Four 5 mm thick arms of a small racing quadcopter are clamped from below by this plate, 300 of which are needed a year. Measured from its centre, M3 screws pass up through it at (±27, ±13.5) and (±18.5, ±5.5) mm, while at (±10, ±10) mm the 5.7 mm heads of the board screws hang above it and must be reached, and withdrawn, from below. Full thrust puts 333 N of tension along its length, a battery of up to 230 g is strapped beneath it with a rubber pad of 52 x 30 mm between, and the shop has no extraction for conductive dust.

The plate works mainly in tension, so it can be thin: 2 mm phenolic laminate, routed. Carbon laminate would be stiffer, but its dust is conductive.

Eight 3.2 mm holes take the arm screws. Four 6.5 mm holes lie under the board screws, wide enough for the 5.7 mm heads to come out, so a board screw can be changed without opening the arm joint.

Those access holes make the weakest section. The plate is 32 mm wide there, which leaves 32 − 2 × 6.5 = 19 mm, and 333 / (19 × 2) = 8.8 MPa.

Towards the ends the outline widens to about 41 mm to surround the outer screws, and the whole plate is about 66 mm long. The pad of 52 × 30 mm lies within it.

The part in CadQuery (millimetres):

```python
"""Bottom plate."""

import cadquery as cq

M3_CLEAR = 3.2
POST_X, POST_Y = 27, 13.5
BOTTOM_T = 2
CORNERS = [(1, 1), (-1, 1), (-1, -1), (1, -1)]  # front left, rear left, rear right, front right
STACK = 20  # the 20 x 20 board pattern
ROOT_X, ROOT_Y = 18.5, 5.5  # inner arm screw
ACCESS_D = 6.5  # key holes under the stack screws
BOTTOM_QUARTER = [(27, 0, 20), (34, 16, 4), (26, 21, 4), (15, 16, 20)]


def four(x, y):
    return [(sx * x, sy * y) for sx, sy in CORNERS]


def both_sides(half):
    """A left half, from front to rear, and its mirror image."""
    return [*half, *[(x, -y, *rest) for x, y, *rest in reversed(half) if y]]


def all_round(quarter):
    return both_sides([*quarter, *[(-x, y, r) for x, y, r in reversed(quarter)]])


def plate_blank(corners, thickness):
    """A plate through corners (x, y, radius)."""
    blank = cq.Workplane("XY").polyline([c[:2] for c in corners]).close().extrude(thickness)
    for x, y, r in corners:
        corner = cq.selectors.NearestToPointSelector((x, y, thickness / 2))
        blank = blank.edges("|Z").edges(corner).fillet(r)
    return blank


plate = (
    plate_blank(all_round(BOTTOM_QUARTER), BOTTOM_T)
    .faces(">Z")
    .workplane(origin=(0, 0, 0))
    .pushPoints(four(POST_X, POST_Y) + four(ROOT_X, ROOT_Y))
    .hole(M3_CLEAR)
    .faces(">Z")
    .workplane(origin=(0, 0, 0))
    .rarray(STACK, STACK, 2, 2)
    .hole(ACCESS_D)
)

result = plate
```
